Two joints of a robot arm each need a removable cover over their electronics, 3,000 covers a year.

- The joint housing is a painted casting 116 mm across with a 4 mm wall. Its open rim is cut at 17° and rises toward a side branch.
- Heights are along the joint's axis, from the point where it crosses the rim's plane.
- Four hexagon pillars, 5 mm across flats, with M3 threads end at 36.1 mm, on a 48 mm radius, at 45° to the branch and every 90°.
- Wires loop up to 40 mm.
- A foam gasket lies on the rim and should be squeezed to 2 mm.
- People work beside the arm and may be touched by it, so no sharp edges or standing screw heads.
- Water jets, -10 to 50 °C, knocks in transport. Workshops open the cover often.

A slanted rim, a rounded drum and four screw wells come out of one injection mould, so at 3,000 a year the cover is moulded. PC-ABS takes knocks.

The wall is 2 mm and the drum has 1.5° of draft. The top lies at 44.5 mm, which leaves 2.5 mm over the wires. Its edge is rounded to 4 mm, because a 7 mm round would run 2 mm into the mouths of the wells. The side away from the branch falls off at 20°.

A bead along the rim stands 2 mm out and stiffens the open edge. It reaches 1.2 mm down over the housing with 0.6 mm of play, because the skin there is cast and painted. Inside it, a ledge 2 mm above the rim presses the gasket.

The bead stands out where it can touch people, and a plain cut would leave its lower outer edge sharp, only 72° on the side away from the branch. So that edge is rounded to 0.8 mm, like the upper one, and the mould parts at the top of the lower round. Plain well mouths would be sharp too, and are rounded to 0.5 mm.

Each well ends in a 2 mm floor that lies on its pillar. The 4.5 mm hole passes a 4 mm screw shoulder, so the screw can seat on the pillar and press the plastic only through a soft washer. The bosses are round, 10.2 mm across, and one rib ties each to the side wall for stiffness. The rib is 1 mm thick at its free edge and 1.2 mm at its root. Bosses solid out to the side wall would be up to 5 mm thick against a 2 mm wall, and would leave sink marks and voids.

The model, in FreeCAD:

```python
"""Large cap."""

import math
import FreeCAD as App
import Part
from FreeCAD import Vector

CLEARANCE = {2: 2.4, 2.5: 2.9, 3: 3.4, 4: 4.5, 8: 9}  # ISO 273
SEAM_GAP = 0.5
RIM_SLANT = 17
CAP_WALL, CAP_DRAFT = 2, 1.5
CAP_FACET_ANGLE, CAP_FACET_BLEND = 20, 30
BEAD_OUT, BEAD_HEIGHT = 2, 3.5
SKIRT, SKIRT_PLAY = 1.2, 0.5  # the bead reaches over the cast and painted skin of the housing
CAP_GASKET_SQUEEZED = 2
SHOULDER_D = 4
WELL_D = 7.6
WELL_ROUND = 0.5  # at the mouth, where people may touch it
BOSS_WALL, BOSS_RIB = 1.3, 1  # thinner than the cap's wall, against sink marks
PLATE_PILOT = 2
CARRIER_FLANGE = 1.5
CARRIER_RIM = 3.5
BOARD = 1.6


class Large:
    """A joint module. Its z is the joint's axis, with the cap up; the side branch leaves the origin along +x."""

    r = 58
    front = 63  # origin to the turning seam
    top = 93  # origin to the cap's face
    rim = 48.5  # origin to the slanted rim, on the axis
    cap_edge = 4
    cap_facet = 30  # where the cap's face falls away from the branch
    pillar_r = 48
    pillar_count = 4
    sunk = 2  # the circular spline's face, below the sleeve's end
    gear_length = 22
    spline_length = 12
    bearing_plate = 5
    brake_plate = 7.5
    stack = 23
    end_turns = 6
    pillars = (30, 28, 25)  # under the board, under the cap, under the tie bridge

    head_angle = 360 / pillar_count
    z_sleeve = -front - SEAM_GAP
    z_spline = z_sleeve - sunk
    z_gear = z_spline + spline_length
    z_hat = z_gear + gear_length
    z_shoulder = z_hat + bearing_plate
    z_stack = z_shoulder + 1 + end_turns
    z_rear_bearing = z_stack + stack + end_turns + 1
    z_deck = z_rear_bearing + PLATE_PILOT
    z_brake = z_deck + brake_plate
    z_rim = z_brake + CARRIER_RIM
    z_board = z_rim + CARRIER_FLANGE + pillars[0]
    z_boss = z_board + BOARD + pillars[1]


def around(count, r, z, start=0):
    """Places on a circle in a face that looks up."""
    return [App.Placement(Vector(), App.Rotation(Vector(0, 0, 1), start + k * 360 / count))
            * App.Placement(Vector(r, 0, z), App.Rotation()) for k in range(count)]


def pillar_places(size, z):
    return around(size.pillar_count, size.pillar_r, z, size.head_angle / 2)


def slanted(x, z, angle, above=0):
    """A plane through (x, 0, z) that rises along +x by angle, moved along its normal by above."""
    return (App.Placement(Vector(x, 0, z), App.Rotation(Vector(0, 1, 0), -angle))
            * App.Placement(Vector(0, 0, above), App.Rotation()))


def rim_plane(size, above=0):
    return slanted(0, size.rim, RIM_SLANT, above)


def space_over(plane):
    """A block that fills the space over a plane."""
    return Part.makeBox(400, 400, 400, Vector(-200, -200, 0)).transformed(plane.toMatrix())


def is_line(edge):
    return isinstance(edge.Curve, Part.Line)


def middle(edge):
    return edge.valueAt((edge.FirstParameter + edge.LastParameter) / 2)


def flat_faces(shape):
    """The plane faces, from the lowest to the highest."""
    return sorted([f for f in shape.Faces if isinstance(f.Surface, Part.Plane)], key=lambda f: f.CenterOfMass.z)


def cap_body(size, inset=0):
    """The cap's drafted drum with its facet and round edge, smaller all round by inset."""
    taper = math.tan(math.radians(CAP_DRAFT))
    height = size.top - inset
    foot = size.r - inset + size.rim * taper
    body = Part.makeCone(foot, foot - height * taper, height)
    body = body.cut(space_over(slanted(-size.cap_facet, size.top, CAP_FACET_ANGLE, -inset)))
    ridge = [e for e in body.Edges if is_line(e) and abs(e.tangentAt(e.FirstParameter).y) > 0.999]
    body = body.makeFillet(CAP_FACET_BLEND - inset, ridge)
    return body.makeFillet(size.cap_edge - inset, [e for e in body.Edges if not is_line(e) and middle(e).z > size.rim])


def cap_skin(size):
    """The cap's outside, with its bead, screw wells and screw holes."""
    seat = size.z_boss + CAP_WALL
    taper = math.tan(math.radians(CAP_DRAFT / 2))
    foot = size.r + BEAD_OUT + size.rim * taper
    hole = CLEARANCE[SHOULDER_D] / 2
    profile = Part.makePolygon([
        Vector(0, 0, size.z_boss),
        Vector(hole, 0, size.z_boss),
        Vector(hole + 0.1, 0, seat),
        Vector(WELL_D / 2, 0, seat),
        Vector(WELL_D / 2 + 0.3, 0, size.top + 1),
        Vector(0, 0, size.top + 1),
        Vector(0, 0, size.z_boss),
    ])
    well = Part.Face(profile).revolve(Vector(0, 0, 0), Vector(0, 0, 1), 360)

    skin = Part.makeCone(foot, foot - size.top * taper, size.top)
    skin = skin.cut(space_over(rim_plane(size, BEAD_HEIGHT)))
    skin = skin.makeFillet(0.8, flat_faces(skin)[-1].Edges)
    skin = skin.fuse(cap_body(size)).removeSplitter()
    skin = skin.common(space_over(rim_plane(size, -SKIRT)))
    skin = skin.makeFillet(0.8, flat_faces(skin)[0].Edges)  # the mould parts at the top of this round
    places = pillar_places(size, 0)
    skin = skin.cut([well.transformed(p.toMatrix()) for p in places])
    mouths = [e for p in places for e in skin.Edges
              if not is_line(e) and middle(e).z > seat + 1
              and math.hypot(middle(e).x - p.Base.x, middle(e).y - p.Base.y) < WELL_D / 2 + 0.5]
    return skin.makeFillet(WELL_ROUND, mouths)


def rim_axes(r):
    """The half axes of the ellipse in which the slanted rim cuts a cylinder."""
    return r / math.cos(math.radians(RIM_SLANT)), r


def cap_room(size):
    """The cap's inside: the rebate for gasket and housing, and a round boss under each well that a rib ties to the wall"""
    boss, height = WELL_D / 2 + BOSS_WALL, size.top - size.z_boss
    sections = []
    for above, play in ((-SKIRT - 1, SKIRT_PLAY + 0.2), (CAP_GASKET_SQUEEZED, SKIRT_PLAY)):
        center = Vector(above * math.tan(math.radians(RIM_SLANT)), 0, 0)
        ellipse = Part.Ellipse(center, *rim_axes(size.r + play)).toShape()
        sections.append(Part.Wire([ellipse.transformed(rim_plane(size, above).toMatrix())]))
    room = Part.makeLoft(sections, True)
    room = room.fuse(cap_body(size, CAP_WALL)).removeSplitter()

    post = Part.makeCone(boss, boss + height * math.tan(math.radians(3)), height)
    low = BOSS_RIB / 2
    high = low + height * math.tan(math.radians(1))
    profile = Part.makePolygon([
        Vector(0, -low, 0),
        Vector(0, low, 0),
        Vector(0, high, height),
        Vector(0, -high, height),
        Vector(0, -low, 0),
    ])
    rib = Part.Face(profile).extrude(Vector(12, 0, 0))
    places = pillar_places(size, size.z_boss)
    room = room.cut([post.transformed(p.toMatrix()) for p in places])
    room = room.cut([rib.transformed(p.toMatrix()) for p in places])
    return room.removeSplitter()


size = Large

cap = cap_skin(size).cut(cap_room(size)).removeSplitter()

result = cap
Part.show(result)
```
